Braking hard pitches a short-tracked robot onto its nose. One of these under each side rail must catch it early and slide.
- Datum: rail underside, 106 mm above the ground. The rail is 38.1 mm wide with a T-slot along its middle for M6 nuts, and ends 55 mm ahead of the skid's middle.
- Ground clearance when level: 12 mm.
- Stay within the rail's width; a gearbox casing and a track run beside it. From the casing a screw head, 10 mm across, stands 6 mm in under the rail, its middle 10 mm ahead of the skid's and 13 mm below the datum. Clear it too.
- Load: 520 N downward on one skid, with friction of 0.3 in any direction. It may also strike the foot of a ramp with 580 N from ahead.
- Carpet and steel mesh. Two a year.

From rail to sole is 94 mm, so this is a leg, and the blow from ahead sizes it. A 52 mm long keel, cut from 25 mm sheet, sees 580 N x 76 mm = 44 N m where it meets its flange: 4 MPa, against more than 20 for polyethylene. Sideways, 156 N of friction gives about 2 MPa. Thicker sheet won't do: centred under the rail, 25 mm passes the casing's screw head by (38.1 - 25) / 2 - 6 = 0.55 mm.

The keel ends in a full 26 mm radius, so it rides up on a ramp or a mesh wire and doesn't dig in. Its inner corners at the flange have 8 mm radii against cracking.

The flange is 104 mm long and 18 mm thick, which keeps 3 mm behind the rail's end. Its two M6 holes are 84 mm apart, clear of the keel, so a key reaches the screws from below. The whole side view is routed in one pass, and the holes are drilled in a jig.

CAD program (CadQuery, mm):

```python
"""Nose skid. Hangs under a side rail, its top on y = 0."""

import math
import cadquery as cq

NEAR, FAR = -1, 1
SIDES = (NEAR, FAR)
CLEAR = {3: 3.4, 4: 4.5, 5: 5.5, 6: 6.6, 8: 9, 10: 11}  # ISO 273 clearance holes
TRACK_ROUND = 1143
TRACK_T = 13
TRACK_LUGS = 21
CORD_DEEP = 2  # the belt has its length and its pitch at the cords, so far under its inner face
CLEAT_H = 10
LUG_PITCH = TRACK_ROUND / TRACK_LUGS
FINGERS = 12
PITCH_R = FINGERS * LUG_PITCH / (2 * math.pi)
WHEEL_R = PITCH_R - CORD_DEEP
AXLE_Z = WHEEL_R + TRACK_T + CLEAT_H
RAIL = 38.1
RAIL_LOW = AXLE_Z - RAIL / 2
NOSE_SKID_CLEAR = 12
NOSE_SKID_T = 25
NOSE_SKID_FLANGE = (104, 18)
NOSE_SKID_KEEL = 52
NOSE_SKID_SCREWS = 84

(long, high), sole = NOSE_SKID_FLANGE, NOSE_SKID_CLEAR + NOSE_SKID_KEEL / 2 - RAIL_LOW
keel_r = NOSE_SKID_KEEL / 2
skid = (
    cq.Workplane("XY")
    .workplane(offset=-NOSE_SKID_T / 2)
    .moveTo(-long / 2, 0)
    .lineTo(long / 2, 0)
    .lineTo(long / 2, -high)
    .lineTo(keel_r, -high)
    .lineTo(keel_r, sole)
    .threePointArc((0, sole - keel_r), (-keel_r, sole))
    .lineTo(-keel_r, -high)
    .lineTo(-long / 2, -high)
    .close()
    .extrude(NOSE_SKID_T)
    .edges(cq.selectors.BoxSelector((-keel_r - 1, -high - 1, -1), (keel_r + 1, -high + 1, 1)))
    .fillet(8)
)
screws = (
    cq.Workplane("XZ")
    .pushPoints([(s * NOSE_SKID_SCREWS / 2, 0) for s in SIDES])
    .circle(CLEAR[6] / 2)
    .extrude(high)
)

result = skid.cut(screws)
```
